This bracket links a robot's palm to its wrist: it pitches from -60° (back) to 54° on 5 mm axles in a cross 16.4 mm wide and 24 mm deep, and carries the palm's heel 22 mm above that pitch axis. Two push rods take hold on the pitch axis's level, 16 mm behind it and 16.8 mm to each side, through 4 mm cross-shafts; each pushes with up to 456 N and, when the wrist tilts, along its shaft with up to 305 N either way. Eighteen cord liners of 1.6 mm rise through the middle into a 26 x 10 x 4 mm comb just under the heel, six more bend away to the palm's side, a 3 mm harness runs down the little finger's end and a 0.9 mm sensor lead down the thumb's, each under a clamp with one M2.5 screw, metal must stop the pitch just beyond its range, and 50 a year are needed.

The rods' sideways thrust picks the alloy. Each cross-shaft runs between an inner ear and an outer one 2.5 mm thick. The outer ear takes 305 N on a 7.5 mm lever, with a root about 9.5 mm wide: some 230 MPa. That would be close to the limit of 6061, so I mill the bracket from 7075 and anodise it.

The inner ears, 3 mm thick, serve two joints: they hold the pitch bushes in 8 mm seats and reach back to the rods' shafts. The outer ears have an M5 x 0.5 thread, so that a screwed bush can set the shaft's end play.

Above the ears lies a block up to the heel, with a window through it and a pocket for the comb; a bay on the palm's side lets the thumb's liners out. Two pads behind and two noses in front land on the cross at about 2° beyond the range. Four M3 screws and two dowels hold the palm.

The part in CadQuery (millimetres):

```python
"""Palm bracket. Turns on the cross, carries the palm frame, and takes both push rods on the back. Two pads behind and two noses in front land on the cross.
The origin lies 10 mm below the middle of the pitch axis; x points to the little finger's end, y to the palm's side, z up to the heel."""

import math
import cadquery as cq

PITCH = {1.6: 0.35, 2: 0.4, 2.5: 0.45, 3: 0.5, 4: 0.7}
CLEARANCE = {1.6: 1.8, 2: 2.2, 2.5: 2.7, 3: 3.4, 4: 4.5, 6: 6.6}
CUTTER_R = 1.5
DOWEL_D = 2
SEAT_PLAY = 0.02
DOWEL_HOLE = DOWEL_D + SEAT_PLAY
BIG_SEAT = 4.5
HEEL_Z = 32
HEEL_SEAT = 25.5
HEEL_SCREWS, HEEL_DOWELS = [(x, y) for x in (-16.5, 16.5) for y in (-5, 2.5)], [(-22, -1), (22, -1)]
PITCH_Z = 10
PITCH_RANGE = (-60, 54)
WRIST_EAR_T = 3
SIDE_PLAY = 0.2
WRIST_SEAT = 8
WRIST_RECESS = (11.4, 0.8)
CROSS_W = 16.4
CROSS_DEPTH = 24
PITCH_EAR_IN = CROSS_W / 2 + SIDE_PLAY
PITCH_EAR_OUT, PITCH_EAR_R = PITCH_EAR_IN + WRIST_EAR_T, 7.5
ROD_X = 16.8
ROD_Y = -16
OUTER_EAR = (23.1, 25.6)
ROD_EAR_R, STOP_Z = 3.8, 15
BUSH_D = 5
BRACKET_X, BRACKET_Y, BRACKET_Z, BAR_Y, WINDOW = (-26.5, 28.5), (-15.5, 7), 17.5, -18.5, (19.6, 21, 27)
WINDOW_TOP, BRACKET_CORNER, ROD_BOSS, BRACKET_POCKET, POCKET_DEPTH = 15.6, (2.5, 6), (6.4, 24.4), ((21.6, 25.4), (23, 30.2)), 1.2
NOSE_Z, NOSE_T, PAD_X = 16, 3, 4.8  # the pitch stops
BRACKET_SCREWS = [(x, 29.6) for x in (-22.5, -11, 12.5, 16.4)]
COMB = (26, 10, 4)
COMB_Y = 0.4
COMB_BAY = (18, 3.3)
CLAMP_SCREW = (-9.5, 20)
X, Y, Z = cq.Vector(1, 0, 0), cq.Vector(0, 1, 0), cq.Vector(0, 0, 1)


def sin(degrees):
    return math.sin(math.radians(degrees))


def cos(degrees):
    return math.cos(math.radians(degrees))


def turned(profile, at, along):
    """A body of revolution from (radius, height) corners, standing at a place and pointing along a direction."""
    body = cq.Workplane("XZ").polyline(profile).close().revolve(360, (0, 0), (0, 1))
    return body.val().moved(cq.Plane(origin=at, normal=along).location)


def hole(at, along, d, depth, lead=0.0):
    mouth = [(d / 2 + lead + 0.1, -0.1), (d / 2, lead)] if lead else [(d / 2, -0.1)]
    return turned([(0, -0.1), *mouth, (d / 2, depth), (0, depth)], at, along)


def seat(centre, along, d, width, lead):
    """A reamed H7 bore right through, with a lead-in at both mouths."""
    half = [(0, width / 2 + 0.1), (d / 2 + lead + 0.1, width / 2 + 0.1), (d / 2, width / 2 - lead)]
    return turned([*half, *[(r, -z) for r, z in reversed(half)]], centre, along)


def tapped(at, along, d, depth):
    """A blind thread, and its core hole two pitches deeper."""
    core, floor = (d - PITCH[d]) / 2, depth + 2 * PITCH[d]
    return turned([(0, -0.1), (d / 2, -0.1), (d / 2, depth), (core, depth), (core, floor), (0, floor)], at, along)


def slab(x, y, z):
    return (
        cq.Workplane("XY")
        .box(abs(x[1] - x[0]), abs(y[1] - y[0]), abs(z[1] - z[0]))
        .translate((sum(x) / 2, sum(y) / 2, sum(z) / 2))
    )


def tangent(centre, r, point, side):
    reach = cq.Vector(point) - cq.Vector(centre)
    turn = math.atan2(reach.y, reach.x) + side * math.acos(r / reach.Length)
    return centre[0] + r * math.cos(turn), centre[1] + r * math.sin(turn)


def lug(plane, centre, r, base):
    """A round end, with tangents to the ends of its base; the base runs counter-clockwise."""
    start, end = tangent(centre, r, base[0], -1), tangent(centre, r, base[-1], 1)
    chord = cq.Vector(start) - cq.Vector(end)
    tip = (centre[0] + r * chord.y / chord.Length, centre[1] - r * chord.x / chord.Length)
    return plane.polyline([start, *base, end]).threePointArc(tip, start).close()


def pitch_stop(angle, z):
    """How far from the pitch axis an edge at this height stands, if it lands on the cross's face at this angle."""
    return (CROSS_DEPTH / 2 - (z - PITCH_Z) * sin(abs(angle))) / cos(angle)


PAD_Y, NOSE_Y = -pitch_stop(PITCH_RANGE[0] - 2, BRACKET_Z), pitch_stop(PITCH_RANGE[1] + 2, NOSE_Z)

window_w, sill, lintel = WINDOW
back, slope = ROD_Y - ROD_EAR_R, (PITCH_EAR_R - ROD_EAR_R) / -ROD_Y
drop = math.sqrt(1 - slope ** 2)

bracket = (
    slab(BRACKET_X, BRACKET_Y, (BRACKET_Z, HEEL_Z))
    .edges("|Z and <Y").fillet(BRACKET_CORNER[0])
    .edges("|Z and >Y").fillet(BRACKET_CORNER[1])
)

# the bar, with a round boss over each rod
bar_root = BRACKET_Y[0] + 2
bar = slab((-OUTER_EAR[1], OUTER_EAR[1]), (BAR_Y, bar_root), (BRACKET_Z, sill))
for side in (1, -1):
    boss = lug(
        cq.Workplane("XZ", origin=(0, bar_root, 0)),
        (side * ROD_X, ROD_BOSS[1]),
        ROD_BOSS[0] / 2,
        [(side * ROD_X - 4, sill - 1), (side * ROD_X + 4, sill - 1)],
    ).extrude(bar_root - BAR_Y)
    bar = bar.union(boss)
# the inside corners get the cutter's radius
bar = (
    bar.edges("|Y")
    .edges(cq.selectors.BoxSelector((-OUTER_EAR[0], BAR_Y, sill - 0.1), (OUTER_EAR[0], bar_root, sill + 0.1)))
    .fillet(CUTTER_R + 0.1)
)
bracket = bracket.union(bar)

pocket = slab(BRACKET_POCKET[0], (BRACKET_Y[0], BRACKET_Y[0] + POCKET_DEPTH), BRACKET_POCKET[1])
bracket = bracket.cut(pocket.edges("|Y").fillet(CUTTER_R + 0.1))

for side in (1, -1):
    inner_ear = (
        cq.Workplane("YZ", origin=(side * PITCH_EAR_IN, 0, 0))
        .moveTo(PITCH_EAR_R, BRACKET_Z)
        .lineTo(back, BRACKET_Z)
        .lineTo(back, PITCH_Z)
        .threePointArc(
            (ROD_Y - ROD_EAR_R * cos(45), PITCH_Z - ROD_EAR_R * sin(45)),
            (ROD_Y - ROD_EAR_R * slope, PITCH_Z - ROD_EAR_R * drop),
        )
        .lineTo(-PITCH_EAR_R * slope, PITCH_Z - PITCH_EAR_R * drop)
        .threePointArc((PITCH_EAR_R * cos(45), PITCH_Z - PITCH_EAR_R * sin(45)), (PITCH_EAR_R, PITCH_Z))
        .close()
        .extrude(side * WRIST_EAR_T)
    )
    outer_ear = lug(
        cq.Workplane("YZ", origin=(side * OUTER_EAR[0], 0, 0)),
        (ROD_Y, PITCH_Z),
        ROD_EAR_R,
        [(-9, BRACKET_Z), (back, BRACKET_Z)],
    ).extrude(side * (OUTER_EAR[1] - OUTER_EAR[0]))
    bracket = (
        bracket.union(inner_ear)
        .union(outer_ear)
        .union(slab((side * ROD_X - 3, side * ROD_X + 3), (back, BRACKET_Y[0]), (BRACKET_Z, sill)))
        .union(slab((side * PITCH_EAR_OUT, side * (ROD_X + 3)), (back, BRACKET_Y[0] + 2), (STOP_Z, BRACKET_Z)))
        .union(slab((side * PAD_X, side * PITCH_EAR_OUT), (BRACKET_Y[1] - 2, NOSE_Y + NOSE_T), (NOSE_Z, sill)))
    )

for x, y in ((PITCH_EAR_IN, (PAD_Y, NOSE_Y)), (PAD_X, (BRACKET_Y[0], 20))):
    bracket = bracket.cut(slab((-x, x), y, (sill + 0.4 - 30, sill + 0.4)).edges("|Z").fillet(2.1))

window = (
    cq.Workplane("XZ")
    .polyline([
        (window_w / 2 + 0.6, sill),
        (WINDOW_TOP / 2, lintel),
        (-WINDOW_TOP / 2, lintel),
        (-window_w / 2 - 0.6, sill),
    ])
    .close()
    .extrude(20, both=True)
    .edges("|Y")
    .fillet(CUTTER_R + 0.1)
)
bracket = bracket.cut(window)

for inset, depth in ((-0.05, COMB[2]), (1.8, HEEL_Z - sill)):  # the comb's pocket and the liners' way
    bracket = bracket.cut(
        cq.Workplane("XY", origin=(0, COMB_Y, HEEL_Z))
        .rect(COMB[0] - 2 * inset, COMB[1] + 0.1)
        .extrude(-depth)
        .edges("|Z")
        .fillet(2.05)
    )
# the thumb's liners bend away through the front
bracket = bracket.cut(slab((-COMB_BAY[0] / 2, COMB_BAY[0] / 2), (COMB_Y, 20), (sill + 3, HEEL_Z)))

# two bushes' seats in line, each with a recess for its collar
bores = [seat((0, 0, PITCH_Z), X, WRIST_SEAT, 2 * PITCH_EAR_OUT - 2 * WRIST_RECESS[1], 0.2)]
bores += [hole((side * PITCH_EAR_OUT, 0, PITCH_Z), X * -side, *WRIST_RECESS) for side in (1, -1)]
bores.append(hole((PITCH_EAR_OUT, ROD_Y, PITCH_Z), -X, BIG_SEAT, 2 * PITCH_EAR_OUT))
for side, face in zip((-1, 1), BRACKET_X):
    bores.append(hole((side * OUTER_EAR[1], ROD_Y, PITCH_Z), X * -side, BUSH_D, OUTER_EAR[1] - OUTER_EAR[0], 0.2))
    bores.append(tapped((face, *CLAMP_SCREW), X * -side, 2.5, 6))
bores += [tapped((x, BRACKET_Y[0], z), Y, 1.6, 4) for x, z in BRACKET_SCREWS]
for x, y in HEEL_SCREWS:
    bores.append(hole((x, y, HEEL_Z), -Z, CLEARANCE[3], HEEL_Z - BRACKET_Z))
    bores.append(hole((x, y, BRACKET_Z), Z, 6, HEEL_SEAT - BRACKET_Z))
bores += [hole((x, y, HEEL_Z), -Z, DOWEL_HOLE, 4, 0.2) for x, y in HEEL_DOWELS]
for bore in bores:
    bracket = bracket.cut(bore)

result = bracket
```
